A smooth idler pulley guides the back of a toothed belt in a robot's lift and needs a fixed axle on a 6 mm steel plate. From the plate's top face, the idler's inner ring must start at 6 mm; it has a 10 mm bore, is 16.4 mm in outside diameter and is 18 mm long. The plate offers one M6 thread on the axle's line. The belt presses on the idler with up to 900 N, 15 mm above the plate. At a belt change the idler comes off with its axle and slides in again sideways over the plate, so nothing may project below the plate's top face. Make 2,000 a year.

Because the idler slides in sideways, its axle cannot have a stud or spigot underneath. I make it a plain sleeve that one long M6 screw clamps from above.

The foot is 15 mm in diameter and 6 mm high, which sets the idler's height. The seat above is 10.01 mm, a light press in the ring, so pin and idler handle as one piece. The seat is 17.8 mm long, 0.2 less than the ring. A washer under the screw's head therefore clamps the ring and not the pin's end.

At the step the belt bends the pin by 900 x 9 mm = 8.1 N m. With the 6.6 mm bore taken out, that gives about 100 MPa, which free-cutting steel bears easily. This grade also suits a small part turned and drilled from bar in one go.

The model, in CadQuery:

```python
"""Idler pin. z is the height above the robot's floor; the plate's top face lies at 166."""

import cadquery as cq

CLEAR = {2.5: 2.9, 3: 3.4, 4: 4.5, 5: 5.5, 6: 6.6, 8: 9, 10: 11}
SEAT = 0.01  # the grip on a bearing's ring: m5 on a shaft, N7 in a bore
LEAD_IN = 0.5
THRUST_Z = 154  # underside of the thrust bearing, 9 high, that carries each lift screw's belt pulley
PULLEY_Z = THRUST_Z + 9
BELT_Z = PULLEY_Z + 18
LIFT_MOTOR_Z = 160
LIFT_PLATE_T = 6

LIFT_PLATE_TOP = LIFT_MOTOR_Z + LIFT_PLATE_T
IDLER_Z = BELT_Z - 9

pin = (
    cq.Workplane("XY", origin=(0, 0, LIFT_PLATE_TOP))
    .circle(15 / 2)
    .extrude(IDLER_Z - LIFT_PLATE_TOP)
    .faces("<Z")
    .edges()
    .chamfer(LEAD_IN)
    .faces(">Z")
    .workplane()
    .circle((10 + SEAT) / 2)
    .extrude(17.8)
    .faces(">Z")
    .edges()
    .chamfer(0.3)
    .faces(">Z")
    .workplane()
    .hole(CLEAR[6])
)

result = pin
```
